Two cameras look out over a mower's nose from a small pod on the deck. This is the pod's body; a front frame with the window closes it.

Datum: centre of the window; x across, y up, z back. The pod looks down by 10°, so z climbs 10° toward the back.
- The front frame meets the part at z 5. Its outline there runs through (±56, 19), (±70, -9) and (±62, -20), rounded, and it is welded on.
- The part stands on a flat foot at y -20. Two M3 screws come up through the foot at x ±20, z 19, into a metal bar inside. The cameras' leads leave between them through a grommet for a 9 mm hole in a 3 mm wall. Sealant between foot and part closes the joint round the screws.
- Bar and cameras fill x ±50, y -15 to 10.5, back to z 22; the bar's two feet stand on the floor and reach back to z 23.
- Room: x ±75, y up to 25, z up to 45.
- A lid behind leans on the upper rear edge when open, with up to 120 N.
- Sun, rain and hose.
- 60,000 a year.

Water must stay off the cameras, so the body is one closed shell with its only large opening at the front, where the frame is welded on. ASA stands the sun and welds well.

The shell is 2.2 mm thick at the mouth and grows to about 3 mm at the blunt end. From the full outline at z 5 it falls to a lower section at z 32, then drops steeply to a blunt end at z 41. With the pod tipped by 10° the roof still falls 5.5° to the rear, so rain runs off. The bar and cameras keep at least 1 mm under the roof, and the piece shrinks all the way back, so the core leaves through the mouth. The lid comes to rest on the upper edge of the blunt end at z 41, where roof and back meet and stiffen each other.

The belly is flat and lies on the foot. It has only three holes: two of 3.4 mm for the screws and one of 9 mm for the grommet. The screws clamp this wall between foot and bar, so no thread is cut in plastic. A slide in the mould forms the belly and its holes.

The plain floor would be only 2.4 mm thick at the grommet, whose groove takes 3 mm, so the grommet would sit 0.6 mm loose and could let water in. Between the bar's feet the floor therefore rises to y -17, in a strip 14 mm wide that runs from z 12 to the back. The strip's top and sides lean by 0.5°, so that the core still leaves; round the hole this moves the wall's 3 mm by less than 0.05 mm.

CAD program (FreeCAD, mm):

```python
"""Pod housing."""

import math
import FreeCAD as App
import Part
from FreeCAD import Vector


def tan(degrees):
    return math.tan(math.radians(degrees))


POD_SEAM, POD_FLOOR, POD_WALL = 5, -20, 2.2
POD_SECTIONS = [(POD_SEAM, [(56, 19, 10), (70, -9, 7), (62, POD_FLOOR, 5)]), (32, [(53, 11.5, 9), (66.5, -9, 7), (59.5, POD_FLOOR, 5)]), (41, [(56, -5.5, 3), (60, -10, 3), (57, -14, 3)])]
BAR_Z = 19
BAR_SCREW_X = 20
GROMMET_HOLE, GROMMET_WALL = 9, 3  # the hole, and the wall that the grommet's groove takes


def outline(corners, grow=0.0, z=0.0):
    """A polygon of corners (x, y, radius), moved outward by grow."""
    spots = [Vector(c[0], c[1], z) for c in corners]
    hand = math.copysign(1, sum(a.cross(b).z for a, b in zip(spots, spots[1:] + spots[:1])))
    runs = []
    for k, (spot, corner) in enumerate(zip(spots, corners)):
        come, go = (spot - spots[k - 1]).normalize(), (spots[(k + 1) % len(spots)] - spot).normalize()
        spot = spot + Vector(come.y + go.y, -come.x - go.x, 0) * (hand * grow / (1 + come.dot(go)))
        turn = math.atan2(come.cross(go).z, come.dot(go))
        if len(corner) < 3 or not corner[2]:
            runs.append([spot])
            continue
        radius = max(corner[2] + grow * math.copysign(1, turn * hand), 0.3)
        leg = radius * abs(math.tan(turn / 2))
        runs.append([spot - come * leg, spot + (go - come).normalize() * (math.hypot(radius, leg) - radius), spot + go * leg])
    edges = []
    for run, following in zip(runs, runs[1:] + runs[:1]):
        if len(run) > 1:
            edges.append(Part.Arc(*run).toShape())
        edges.append(Part.LineSegment(run[-1], following[0]).toShape())
    return Part.Wire(edges)


def lofted(levels):
    """A loft through (corners, grow, z)."""
    return Part.makeLoft([outline(*level) for level in levels], True, True)


def pod_outline(k):
    half = POD_SECTIONS[k][1]
    return half + [(-x, y, r) for x, y, r in half[::-1]]


(front, _), (shoulder, _), (back, _) = POD_SECTIONS

room = lofted([(pod_outline(0), -POD_WALL, front), (pod_outline(1), -POD_WALL - 0.4, shoulder - 1), (pod_outline(2), -1.6, back - 2.6)])
rims = [e for e in room.Edges if abs(e.CenterOfMass.z - (shoulder - 1)) < 0.1 or abs(e.CenterOfMass.z - (back - 2.6)) < 0.1]
room = room.makeFillet(POD_WALL / 2, rims)
pad = [(-7, POD_FLOOR), (7, POD_FLOOR), (7, POD_FLOOR + GROMMET_WALL), (-7, POD_FLOOR + GROMMET_WALL)]
room = room.cut(lofted([(pad, (z - BAR_Z) * tan(0.5), z) for z in (BAR_Z - 7, shoulder + 2)]))  # thickens the floor for the grommet; it grows toward the back, so that the core leaves

housing = lofted([(pod_outline(k), 0, z) for k, z in enumerate((front, shoulder, back))])
housing = housing.cut(room)
for d, x in ((3.4, -BAR_SCREW_X), (3.4, BAR_SCREW_X), (GROMMET_HOLE, 0)):
    housing = housing.cut(Part.makeCylinder(d / 2, GROMMET_WALL + 2, Vector(x, POD_FLOOR - 1, BAR_Z), Vector(0, 1, 0)))

result = housing
Part.show(result)
```
